A white outdoor laser head, working in air up to 45 C, needs shade over its roof, sides and front window. Taking the rear end of its housing as datum, the housing is 316 mm long, 100 mm high and about 99 mm wide at mid-height; a front cap ends at 327 mm, a key switch stands 46 mm behind, and four M4 standoffs, 15 mm high, rise from the roof's centre line at 20, 110, 200 and 290 mm. The beam, up to 40 mm across, leaves along the housing's centre, and a passer-by may push the front with 150 N. Yearly need: 300.

Shade works best with moving air beneath it, so the shield rests only on the four standoffs and leaves 15 mm over the middle of the roof, which narrows to about 3 mm at the housing's rounded upper corners. It is 1.5 mm 5052, laser-cut flat, with both shoulders rolled to a 46 mm radius through 85 degrees; the curve stiffens a thin sheet along its length.

The sides come down to 10 mm below the housing's middle and pass its widest point with almost 4 mm to spare. At the rear the shield runs 66 mm past the housing and covers the key switch. In front it reaches 392 mm at the top but only 326 mm at the lower edge: the slanted nose shades the window from a high sun and leaves the beam free.

Its edges are broken by 0.3 mm before rolling, since hands will touch them. The four lower corners are rounded to 5 mm in the flat blank: left square they could cut a hand even with broken edges, above all the two at 90 degrees beside the key switch. The nose overhangs the last standoff by about 100 mm, so the 150 N push on it is to be tested.

The part in build123d (millimetres):

```python
"""Sunshield. z runs along the beam from the housing's rear end, and y runs up from the housing's middle."""

from math import cos, radians, sin
from build123d import *

EDGE_BREAK = 0.3  # on both faces of the sheet, whose blank is brushed before it is rolled
CLEAR = {3: 3.4, 4: 4.5, 5: 5.5, 8: 9}
HOUSING_HALF = (41, 50)
SHIELD_T, SHIELD_GAP, SHIELD_CREST, SHIELD_R, SHIELD_BEND, SHIELD_LOW = 1.5, 15, 14, 46, 85, -10
SHIELD_REAR, SHIELD_CHEEK, SHIELD_NOSE, SHIELD_SCREWS = -66, 326, 392, (20, 110, 200, 290)
SHIELD_CORNER_R = 5  # at the four lower corners, where hands reach; cut in the flat blank


def bore(plane, points, d, depth):
    """Round holes that go down from a plane, to be subtracted."""
    return [plane * Pos(*point, -depth) * Solid.make_cylinder(d / 2, depth + 0.5) for point in points]


HOUSING_ROOF = Plane((0, HOUSING_HALF[1], 0), x_dir=(0, 0, 1), z_dir=(0, 1, 0))
SHIELD_TOP = HOUSING_HALF[1] + SHIELD_GAP + SHIELD_T
SHIELD_LEG = (SHIELD_TOP - SHIELD_R * (1 - cos(radians(SHIELD_BEND))) - SHIELD_LOW) / sin(radians(SHIELD_BEND))

with BuildLine() as section:
    crest = Line((-SHIELD_CREST / 2, SHIELD_TOP), (SHIELD_CREST / 2, SHIELD_TOP))
    shoulder = JernArc(crest @ 1, (1, 0), SHIELD_R, -SHIELD_BEND)
    leg = PolarLine(shoulder @ 1, SHIELD_LEG, -SHIELD_BEND)
    mirror([shoulder, leg], about=Plane.YZ)
outer = Shell.extrude(Pos(0, 0, SHIELD_REAR) * section.wire(), (0, 0, 500))
nose = Plane((0, SHIELD_LOW, SHIELD_CHEEK), z_dir=(0, SHIELD_CHEEK - SHIELD_NOSE, SHIELD_TOP - SHIELD_LOW))
outer = Shell((outer - nose * Pos(-200, -200) * Solid.make_box(400, 400, 200)).faces())
with BuildPart() as shield:
    add(Solid.thicken(outer, -SHIELD_T * outer.faces().sort_by(Axis.Y)[-1].normal_at().Y))
    fillet(shield.edges().filter_by(lambda edge: edge.length < 2 * SHIELD_T).sort_by(Axis.Y)[:4], SHIELD_CORNER_R)
    rim = [face for face in shield.faces() if min(edge.length for edge in face.edges()) < 2 * SHIELD_T]
    chamfer([edge for face in rim for edge in face.edges() if edge.length > 2 * SHIELD_T], EDGE_BREAK)
    add(bore(HOUSING_ROOF.offset(SHIELD_GAP + SHIELD_T), [(z, 0) for z in SHIELD_SCREWS], CLEAR[4], 3), mode=Mode.SUBTRACT)

result = shield.part
```
